Bonded into a nylon forearm socket, this ring is the fixed seat of a prosthetic hand's quick-release wrist. Depths run from the wrist plane: the socket's bore is 45.4 mm, with a ledge at 35.5 mm and a 3 mm peg at radius 18.5 mm and -28°; the coupling body, 41.94 mm across, reaches from 7.5 to 31 mm and has M3 threads at radius 16 mm, 0° and 180°; a 15 mm plug on the axis ends at 35 mm. A contact plug hangs below on two M2.5 shoulder screws with 4 mm of thread at radius 12 mm, ±90°, and a 2.7 mm button stem enters at 29.5 mm and 90°; the hand pulls with 225 N, pushes 75 N sideways 139 mm beyond the wrist plane and twists with 2.7 N m, and 300 are built yearly.

Nearly every face is round about one axis, so the ring is turned from 6061-T6, with the cross holes drilled afterwards. It is 45 mm outside and 28 mm long, with a 42 mm bore that leaves the coupling body 0.03 mm a side. The wall is 1.5 mm.

The pull arrives through two M3 screws in the floor. The floor is 4.5 mm thick, which also gives the shoulder screws their full 4 mm of thread. A 17 mm hole lets the 15 mm plug through with 1 mm to spare all round.

The bond covers about 3,900 mm², so 225 N is only 0.06 MPa. Sideways, 75 N × 161 mm puts about 2 MPa on its ends. Two grooves, 2 mm wide and 0.5 mm deep, fill with adhesive and key it to the ring; 1 mm of wall remains under them. The socket's bore is plain, though, so if the adhesive peels off the nylon, nothing locks the ring against the pull. Before the socket is made, its bore must get two matching grooves, 2 mm wide and 0.5 mm deep, at depths of 12 to 14 mm and 18 to 20 mm, so that the adhesive keys into both parts. A 3.2 mm hole takes the clocking peg, and a 3 mm side hole passes the button's stem.

The model, in OpenSCAD:

```openscad
/* Lamination ring. */

$fn = 192;
eps = 0.01;

function polar(r, angle) = [r * cos(angle), r * sin(angle)];

PRINT_PLAY = 0.2;
COUPLING_D = 42;
COUPLING_RIM = -7.5;
COUPLING_BOTTOM = -31;
COUPLING_SCREW_R = 16;
RETAINER_THICKNESS = 3;
RETAINER_Z = COUPLING_BOTTOM + RETAINER_THICKNESS / 2;
RELEASE_HOLE_D = 3;
RING_D = 45;
RING_BOTTOM = -35.5;
RING_HOLE_D = 17;
RING_PEG = polar(18.5, -28);
RING_PEG_D = 3;
COAX_SCREW_R = 12;

RING_GROOVES = [-14, -20];  // key the bond
RING_GROOVE = [2, 0.5];     // width, depth

inner = COUPLING_D / 2;
outer = RING_D / 2;
width = RING_GROOVE[0];
depth = RING_GROOVE[1];

// A hole along Y, at (x, z), over the span y.
module round_y(d, at, y)
    translate([at[0], y[1], at[1]])
        rotate([90, 0, 0])
            cylinder(d = d, h = y[1] - y[0]);

// A hole along Z, at (x, y), through the floor of the ring.
module floor_hole(d, at)
    translate([at[0], at[1], RING_BOTTOM - eps])
        cylinder(d = d, h = COUPLING_BOTTOM - RING_BOTTOM + 2 * eps);

// The outline in (r, z).
module profile()
    difference() {
        polygon([
            [RING_HOLE_D / 2, RING_BOTTOM],
            [outer, RING_BOTTOM],
            [outer, COUPLING_RIM],
            [inner + 0.3, COUPLING_RIM],
            [inner, COUPLING_RIM - 0.3],
            [inner, COUPLING_BOTTOM],
            [RING_HOLE_D / 2, COUPLING_BOTTOM]
        ]);
        for (z = RING_GROOVES)
            translate([outer - depth, z])
                square([depth + eps, width]);
    }

difference() {
    rotate_extrude() profile();
    round_y(RELEASE_HOLE_D, [0, RETAINER_Z], [inner - 1, outer + eps]);
    floor_hole(RING_PEG_D + PRINT_PLAY, RING_PEG);
    for (side = [-1, 1]) {
        floor_hole(3.2, [side * COUPLING_SCREW_R, 0]);
        floor_hole(2.5, [0, side * COAX_SCREW_R]);  // M2.5
    }
}
```
